- Top or bottom member of a sliding door leaf in an air shower. The same piece should serve both places, in glazed and in steel-filled leaves.
- Datum: the middle of its length, on the leaf's mid-plane.
- It joins two 304 stiles, 30 mm thick, whose inner faces are 345 mm apart. The leaf is 1,963 mm high, and the opening for glass or infill 1,863 mm.
- As top rail it hangs the leaf, about 25 kg, from two lugs 80 mm long, centred 110 mm to each side.
- As bottom rail it runs through a floor guide with a slot of 31 mm, and carries a brush 7 mm wide underneath.
- In glazed leaves, one end takes a tapped insert for a stile that unscrews.
- Load: a 300 N shoulder push square to the leaf.
- Both faces are seen and wiped with 70 % isopropanol.
- Production: 1,600 a year.

Two places and two kinds of leaf call for a plain piece without handed features. I saw rectangular tube, 30 × 50 × 2 mm, to 345 mm with square ends. It is 304, so it welds to the stiles and can be polished and wiped bare.

The 30 mm thickness brings it flush with the stiles and leaves 0.5 mm at each side in the floor guide. The 50 mm height gives the opening of 1,863 mm: 1,963 less two rails.

Strength does not decide the section. With the whole 300 N at mid-length, 300 × 345/4 over about 2,900 mm³ gives 9 MPa. The tube's open end is also the socket for the tapped insert in glazed leaves.

In steel-filled leaves welding closes both ends, and hot air trapped inside would blow through the last bit of weld. A 3 mm vent lets it out. It is drilled at mid-length in the narrow side that faces the glass or infill, where it is not seen.

CAD program (CadQuery, mm):

```python
"""Leaf rail."""

import cadquery as cq

TUBE_R = 4
VENT_D = 3  # lets the air out of a tube that is welded shut
LEAF_W = 415
LEAF_T = 30
STILE_W = 35
LEAF_RAIL_H = 50
LIGHT_W = LEAF_W - 2 * STILE_W
LEAF_RAIL_WALL = 2


def tube(length, w, h, wall, r):
    """Box section along x."""
    outer = cq.Workplane("XY").box(length, w, h).edges("|X").fillet(r)
    inner = cq.Workplane("XY").box(length, w - 2 * wall, h - 2 * wall).edges("|X").fillet(r - wall)
    return outer.cut(inner)


length = LIGHT_W
w = LEAF_T
h = LEAF_RAIL_H
wall = LEAF_RAIL_WALL
r = TUBE_R

result = (
    tube(length, w, h, wall, r)
    .faces("<Z")
    .workplane(origin=(0, 0, -h / 2))
    .hole(VENT_D, depth=8)
)
```
